- Holds one wheel gearmotor of a robotic mower in the side of its sealed box and keeps water out round the shaft.
- Datum: the gearmotor's front face, z 0, on the shaft axis, z outward; mm.
- Gearmotor: 42 diameter, 22 pilot 2 high, four M4 on a 35 circle, 12 mm shaft. Its screws are self-sealing M4 × 10, with an O-ring under the head.
- Box: 46 mm round opening; four 4.2 screws at ±25, ±25. A rubber gasket between, 2.5 thick, is to be squeezed to 2. The box has raised seats 1 high at the screws.
- Shaft seal: 12 × 22 × 7.
- The wheel's hub turns from z 13 outward.
- Loads: 4.5 N m peak torque; up to 36 N of mower weight on a side slope, 27 mm out from the datum.
- Wet grass, mud, hose. 80,000 a year.

Torque and wheel load both pass through this plate, and it must stay flat on a gasket. That calls for a stiff plastic: PA6-GF30, moulded, 3 mm thick and 61 mm square.

The gasket must not decide how tight the screws feel. Seats 1 mm high round the screw holes meet those on the box, so plastic bears on plastic and the rubber always ends at 2 mm.

A thin ring on the inner side enters the 46 mm opening and centres the plate; the gearbox sits inside it. At peak torque each box screw sees 4,500 / 35.4 / 4 = 32 N sideways, which is little.

Outside, a collar 8 mm high holds the shaft seal. The gearmotor's four screw holes lie inside the gasket's ring, where plain screws would let water into the box; the O-rings under the screw heads close them. Four diagonal ribs run from the collar toward the corner screws and stiffen the plate against the overhung wheel. Everything ends at z 11, which leaves 2 mm to the turning hub.

The part in build123d (millimetres):

```python
"""Motor plate."""

import math
from build123d import *

WALL = 3
LARGE = (4.2, 3.4, 4.6, 8.6)
COLLAR_D = 46
PLATE_SCREW = 25
PLATE_CORNER = 5.5
GASKET = (2.5, 2)
PLATE_SEAT_D = 7.2
PLATE_SEAT = GASKET[1] / 2
GEARBOX_D = 42
GEARBOX_PCD = 35
PILOT_D = 22
PILOT_PLAY = 0.2
UP, DOWN = (Align.CENTER, Align.CENTER, Align.MIN), (Align.CENTER, Align.CENTER, Align.MAX)
CUT = Mode.SUBTRACT


def tan(degrees):
    return math.tan(math.radians(degrees))


def polar(r, degrees):
    return r * math.cos(math.radians(degrees)), r * math.sin(math.radians(degrees))


def profile(points, radius=0.0, grow=0.0, plane=Plane.XY):
    """A polygon whose corners are rounded; grow moves its sides outward."""
    p = [Vector(*q) for q in points]
    turn = math.copysign(1, sum(a.cross(b).Z for a, b in zip(p, p[1:] + p[:1])))
    corners = []
    for a, b, c in zip(p[-1:] + p[:-1], p, p[1:] + p[:1]):
        u, v = (b - a).normalized(), (c - b).normalized()
        bend, b = math.atan2(u.cross(v).Z, u.dot(v)), b + (u + v).cross(Vector(0, 0, turn)) * (grow / (1 + u.dot(v)))
        r = min(radius, 0.45 * min((p[len(corners)] - a).length, (c - p[len(corners)]).length) / max(math.tan(abs(bend) / 2), 1e-6)) + grow * math.copysign(1, bend * turn)
        reach = r * math.tan(abs(bend) / 2)
        corners.append((b - u * reach, u, b + v * reach) if radius and reach > 0.05 else (b, None, b))
    edges = []
    for (start, way, end), (following, _, _) in zip(corners, corners[1:] + corners[:1]):
        edges += [Edge.make_tangent_arc(start, way, end)] * bool(way) if way else []
        edges.append(Edge.make_line(end, following))
    return Face(Wire(edges)).moved(plane.location)


def upright(points, z0, z1, radius=0.0, grow=0.0, draft=0.0):
    """A plan outline drawn from z0 to z1, narrowing by its draft."""
    ends = [profile(points, radius, grow - shrink, Plane.XY.offset(z)) for z, shrink in ((z0, 0), (z1, abs(z1 - z0) * tan(draft)))]
    return Solid.make_loft([f.outer_wire() for f in ends], True) if draft else Solid.extrude(ends[0], (0, 0, z1 - z0))


def peg(at, d, long, way=(0, 0, 1), draft=0.0):
    """A round boss or hole that is d across at its start and narrows by its draft."""
    plane = Plane(at, z_dir=Vector(way) * math.copysign(1, long))
    return Solid.make_cone(d / 2, d / 2 - abs(long) * tan(draft), abs(long), plane) if draft else Solid.make_cylinder(d / 2, abs(long), plane)


def web(a, b, z0, z1, thick=1.8):
    """A drafted rib from a to b in plan, with its root at z0 and its crest at z1."""
    a, b = Vector(*a), Vector(*b)
    side = (b - a).normalized().cross(Vector(0, 0, thick / 2))
    return upright([tuple(p)[:2] for p in (a - side, b - side, b + side, a + side)], z0, z1, draft=0.6)


def plate_sketch(grow, hole):
    side = 2 * (PLATE_SCREW + PLATE_CORNER + grow)
    with BuildSketch() as outline:
        RectangleRounded(side, side, PLATE_CORNER)
        with GridLocations(2 * PLATE_SCREW, 2 * PLATE_SCREW, 2, 2):
            Circle(hole / 2, mode=CUT)
    return outline.sketch


with BuildPart() as plate:
    extrude(plate_sketch(0, LARGE[2]), WALL)
    with GridLocations(2 * PLATE_SCREW, 2 * PLATE_SCREW, 2, 2):    # seats that bear on the chassis and set the gasket's squeeze
        Cylinder(PLATE_SEAT_D / 2, PLATE_SEAT, align=DOWN)
        Cylinder(LARGE[2] / 2, PLATE_SEAT, align=DOWN, mode=CUT)
    add(peg((0, 0, 0), COLLAR_D - 0.1, -GASKET[1] - 2, draft=0.6))
    add(peg((0, 0, 0), GEARBOX_D + 0.4, -GASKET[1] - 2, draft=-0.6), mode=CUT)
    add([peg((0, 0, WALL), PILOT_D + 5.4, 8, draft=0.6), *(web(polar(12, a), polar(29, a), WALL, 8) for a in range(45, 360, 90))])
    with Locations((0, 0, WALL + 8)):
        Hole(PILOT_D / 2)    # the 12 x 22 x 7 shaft seal
    Cylinder((PILOT_D + PILOT_PLAY) / 2, WALL, align=UP, mode=CUT)    # the gearbox's pilot
    with Locations((0, 0, WALL)), PolarLocations(GEARBOX_PCD / 2, 4):
        Hole(2.2)

result = plate.part
```
